Background: a plate closes the rear of a servo motor's stator housing, carries the rear bearing and holds the encoder. Datum: the housing's rear face. Angles run anticlockwise from horizontal, seen from the motor's shaft end.
- Housing: bore 64 mm; M3 threads at radius 35 mm, 28° either side of horizontal; 3 mm dowel at -62°.
- Bearing ring 28 x 8 mm, front face 10 mm ahead of the datum. It must slide but not creep round; a spring washer behind needs 1.8 mm, and a 1.5 mm O-ring is available. Load 88 N.
- End winding: reaches to 3.5 mm ahead of the datum, inner radius 20.4 mm.
- Encoder: seats 8 mm behind the datum, two M3 screws at radius 32 mm, at 135° and 315°.
- Cover: slides over the plate; mouth 68 mm across flats, 73 mm across diagonals.
- Phase leads and switch leads pass separately, plugs already fitted, in slit grommets for a 7 mm hole in a 3 mm wall. An earth wire needs an M3 screw.
- 1,500 a year.

Rotor and stator stay concentric only if the spigot and the bearing seat agree. Both are turned in one chucking, in aluminium 6061-T6; milling does the rest.

The hub is 36 mm across and reaches 11 mm forward, inside the end winding with 2.4 mm clear, so the bearing adds almost no length. Its seat is 28.02 mm, which lets the ring slide. A 30.6 mm groove at mid-width holds the O-ring that stops it creeping.

The plate is 8 mm thick for the encoder and earth threads. A pocket round the hub gives the leads room and leaves a 3 mm web, as the grommets need. Each 7 mm lead hole has a 3 mm slot out to the edge, so a lead is laid in sideways with its plug on. The two holes are in opposite corners.

The outline is 67.8 mm across flats: 0.1 mm play a side in the cover, which it centres.

CAD program (OpenSCAD, mm):

```openscad
// Rear shield. z = 0 is the housing's rear face and Z points forward, to the shaft end; names in _X are stations from the motor's flange face, 102 mm ahead.

$fn = 96;
eps = 0.01;

BODY = 75;
FLANGE_T = 10.5;
HOUSING_L = 91.5;
LEAD_IN = 0.5;
PITCH = 0.5;  // M3
CLEARANCE = 3.4;  // M3
DRILL_POINT = 140;
BEARING_FLOAT = 0.02;
SPIGOT_PLAY = 0.04;
DOWEL_D = 3;
DOWEL_PLAY = 0.03;
ORING_GROOVE_W = 2;
REAR_BORE_D = 64;
REAR_OD = 28;
REAR_W = 8;
REAR_BEARING_X = -92;  // the bearing's front face; the whole bearing sits ahead of the tapered bore in the shaft's tail, where the encoder's cone swells the shaft
WASHER_ROOM = 1.8;
SHIELD_T = 8;
SHIELD_SPIGOT_L = 3;
SHIELD_HUB_D = 36;
SHIELD_HUB_L = 11;
SHIELD_HOLE_D = 20;
CREEP_GROOVE_D = 30.6;  // its O-ring keeps the floating ring from turning in the hot aluminium
SHIELD_POCKET_D = 58;
SHIELD_WEB = 3;
SHIELD_PLAY = 0.1;  // play a side in the cover's milled mouth
SHIELD_SCREW_R = 35;
SHIELD_SCREW_ANGLE = 28;
WAY_R = 29.5;
POWER_WAY_ANGLE = 225;  // the phases and the switch's leads pass in opposite corners
SWITCH_WAY_ANGLE = 45;
WAY_D = 7;
WAY_POCKET_D = 11;
WAY_SLOT_W = 3;
EARTH_AT = [-13, -29.3];
SHIELD_TAP = 5.8;
SHIELD_DRILL = 6.6;
COVER_WALL = 4;
CAVITY_DIAGONAL = 36;
CAVITY_R = 5;
MOUTH_STOCK = 0.5;
WING_PITCH = 64;
WING_ANGLE = 135;
HOUSING_X = -FLANGE_T;
SEAM_X = HOUSING_X - HOUSING_L;

function polar(r, angle) = r * [cos(angle), sin(angle)];

function four_mirrored(p) = [p, [-p.x, p.y], -p, [p.x, -p.y]];

SHIELD_SCREWS = four_mirrored(polar(SHIELD_SCREW_R, SHIELD_SCREW_ANGLE));
REAR_DOWEL = polar(SHIELD_SCREW_R, SHIELD_SCREW_ANGLE - 90);
WING_SCREWS = [for (k = [0, 180]) polar(WING_PITCH / 2, WING_ANGLE + k)];
WAY_ANGLES = [POWER_WAY_ANGLE, SWITCH_WAY_ANGLE];

function flat(corner) = [corner[0], corner[1]];
function toward(a, b, distance) = a + (b - a) * distance / norm(b - a);

// A chain of [r, z] corners; a third number chamfers that corner.
function chamfered(corners) =
    let (n = len(corners))
    [for (i = [0 : n - 1])
        let (corner = corners[i], before = corners[(i + n - 1) % n], after = corners[(i + 1) % n])
        each len(corner) == 2
            ? [corner]
            : [for (other = [before, after]) toward(flat(corner), flat(other), corner[2])]];

// Corners of a square with its corners cut off; both sizes are from the axis to a flat.
function octagon(half, diagonal) =
    let (short = diagonal * sqrt(2) - half)
    [[half, -short], [half, short], [short, half], [-short, half],
     [-half, short], [-half, -short], [-short, -half], [short, -half]];

// The cover's cavity, grown by an offset.
module cavity_outline(grow = 0) {
    offset(r = CAVITY_R + grow)
        polygon(octagon(BODY / 2 - COVER_WALL - CAVITY_R, CAVITY_DIAGONAL - CAVITY_R));
}

function point_length(d) = d / 2 / tan(DRILL_POINT / 2);

// The room of a blind tapped hole, from z = 0 downward.
module tapped_hole(thread, tap_depth, drill_depth) {
    core = thread - PITCH;
    rotate_extrude()
        polygon([[0, eps], [thread / 2, eps], [thread / 2, -tap_depth], [core / 2, -tap_depth],
                 [core / 2, -drill_depth], [0, -drill_depth - point_length(core)]]);
}

SHIELD_BLANK_D = 80;
SHIELD_SEAT_Z = REAR_BEARING_X - REAR_W - WASHER_ROOM - SEAM_X;
POCKET_Z = SHIELD_WEB - SHIELD_T;
SPIGOT_R = (REAR_BORE_D - SPIGOT_PLAY) / 2;
SHIELD_OUTSIDE = [
    [SHIELD_HUB_D / 2, SHIELD_HUB_L, LEAD_IN],
    [SHIELD_HUB_D / 2, POCKET_Z],
    [SHIELD_POCKET_D / 2, POCKET_Z],
    [SHIELD_POCKET_D / 2, SHIELD_SPIGOT_L],
    [SPIGOT_R, SHIELD_SPIGOT_L, LEAD_IN],
    [SPIGOT_R, 0],
    [SHIELD_BLANK_D / 2, 0],
    [SHIELD_BLANK_D / 2, -SHIELD_T]
];
REAR_SEAT_R = (REAR_OD + BEARING_FLOAT) / 2;
CREEP_RING_Z = REAR_BEARING_X - REAR_W / 2 - SEAM_X;
SHIELD_INSIDE = [
    [SHIELD_HOLE_D / 2, -SHIELD_T],
    [SHIELD_HOLE_D / 2, SHIELD_SEAT_Z],
    [REAR_SEAT_R, SHIELD_SEAT_Z],
    [REAR_SEAT_R, CREEP_RING_Z - ORING_GROOVE_W / 2],
    [CREEP_GROOVE_D / 2, CREEP_RING_Z - ORING_GROOVE_W / 2],
    [CREEP_GROOVE_D / 2, CREEP_RING_Z + ORING_GROOVE_W / 2],
    [REAR_SEAT_R, CREEP_RING_Z + ORING_GROOVE_W / 2],
    [REAR_SEAT_R, SHIELD_HUB_L, LEAD_IN]
];
COLLAR_OFFSET = MOUTH_STOCK - SHIELD_PLAY;

// Pilot for the cover, with a chamfered rear edge that runs on past the rear face.
module collar() {
    hull() {
        translate([0, 0, LEAD_IN - SHIELD_T])
            linear_extrude(SHIELD_HUB_L + SHIELD_T)
                cavity_outline(COLLAR_OFFSET);
        translate([0, 0, -SHIELD_T - 2 * eps])
            linear_extrude(eps)
                cavity_outline(COLLAR_OFFSET - LEAD_IN - eps);
    }
}

module through_hole(d) {
    translate([0, 0, -SHIELD_T - eps])
        cylinder(d = d, h = SHIELD_T + 2 * eps);
}

difference() {
    intersection() {
        rotate_extrude($fn = 192)
            polygon(chamfered(concat(SHIELD_OUTSIDE, SHIELD_INSIDE)));
        collar();
    }

    for (angle = WAY_ANGLES)
        rotate([0, 0, angle])
            translate([WAY_R, 0, 0]) {
                translate([0, 0, POCKET_Z])
                    cylinder(d = WAY_POCKET_D, h = 2 * SHIELD_T);
                // seats of the grommets; the leads are laid in from outside, with their plugs on
                translate([0, 0, -SHIELD_T - eps])
                    linear_extrude(2 * SHIELD_T) {
                        circle(d = WAY_D);
                        translate([0, -WAY_SLOT_W / 2])
                            square([SHIELD_T + WAY_D, WAY_SLOT_W]);
                    }
            }

    for (p = SHIELD_SCREWS)
        translate(p)
            through_hole(CLEARANCE);
    translate(REAR_DOWEL)
        through_hole(DOWEL_D + DOWEL_PLAY);

    for (p = concat(WING_SCREWS, [EARTH_AT]))
        translate([p.x, p.y, -SHIELD_T])
            rotate([180, 0, 0])
                tapped_hole(3, SHIELD_TAP, SHIELD_DRILL);
}
```
